When a linear guide carriage is off its rail, its loaded balls have nothing in front of them. This part must keep them in, and must not touch the rail when the carriage is on it.

Measure from the rail's middle. The 6.35 mm balls are centred 14.5 out, in a raceway whose edges are 15 out and 3.2 above and below the balls' centres. At the same height the rail has a slot 2.5 high whose floor is 9.5 out. The only things to hold on to are two plastic end caps. Their outer faces are 105.8 apart and their sides 29.25 out, and grooves can be moulded in both. Seals lie flat on the outer faces, so nothing may stand proud there. It goes on after the balls, and works in coolant. There is one for each side of the carriage: 40,000 a year.

The part has to be thin enough for the slot, stiff over its length and springy enough to hook on after the balls. Hard-drawn 304 flat wire, 1.2 x 1.6, does this with four bends in one plane and no joints.

The long run lies from 9.8 to 11.0 out. That is 0.3 from both the balls and the slot's floor, with 0.45 above and below. From the wire's corner to the raceway's edge the gap is √(3.98² + 2.39²) = 4.6 mm, so a 6.35 ball can't pass.

At each end the wire crosses the cap's face and turns back 4 mm along its side. It sits 0.1 below the face, so the seal can't press on it and bow it. Bends have 1.8 radius at the wire's centre. The weak point is the middle: an estimated 7 N there would bow the wire enough to free a ball.

CAD program (FreeCAD, mm):

```python
"""Retainer band."""

import FreeCAD as App
import Part
from FreeCAD import Vector

BODY_L = 80.6
BALL_D = 6.35
RACE_X = 14.5
CAP_W = 58.5
CAP_T = 12.6
BAND_T, BAND_H, BAND_R, BAND_GAP, HOOK_L = 1.2, 1.6, 1.8, 0.3, 4
BAND_PLAY = 0.1  # it floats in the caps' grooves, so that the end seals can't bow it
BAND_X = RACE_X - BALL_D / 2 - BAND_GAP - BAND_T / 2
HOOK_X = CAP_W / 2 - BAND_T / 2 - BAND_PLAY
BAND_Z = BODY_L / 2 + CAP_T - BAND_PLAY - BAND_T / 2


def band_outline():
    """The band's outline with sharp corners, seen from above."""
    t = BAND_T / 2
    points = [
        # outer side
        (HOOK_X + t, BAND_Z - HOOK_L), (HOOK_X + t, BAND_Z + t), (BAND_X - t, BAND_Z + t),
        (BAND_X - t, -BAND_Z - t), (HOOK_X + t, -BAND_Z - t), (HOOK_X + t, HOOK_L - BAND_Z),
        # inner side
        (HOOK_X - t, HOOK_L - BAND_Z), (HOOK_X - t, -BAND_Z + t), (BAND_X + t, -BAND_Z + t),
        (BAND_X + t, BAND_Z - t), (HOOK_X - t, BAND_Z - t), (HOOK_X - t, BAND_Z - HOOK_L),
    ]
    return Part.makePolygon([Vector(x, y, -BAND_H / 2) for x, y in points + points[:1]])


def upright_edges(shape, y):
    """The upright edges at y and -y."""
    return [e for e in shape.Edges
            if abs(e.CenterOfMass.z) < 1e-3 and abs(abs(e.CenterOfMass.y) - y) < 1e-3]


band = Part.Face(band_outline()).extrude(Vector(0, 0, BAND_H))
band = band.makeFillet(BAND_R + BAND_T / 2, upright_edges(band, BAND_Z + BAND_T / 2))
band = band.makeFillet(BAND_R - BAND_T / 2, upright_edges(band, BAND_Z - BAND_T / 2))

result = band
Part.show(result)
```
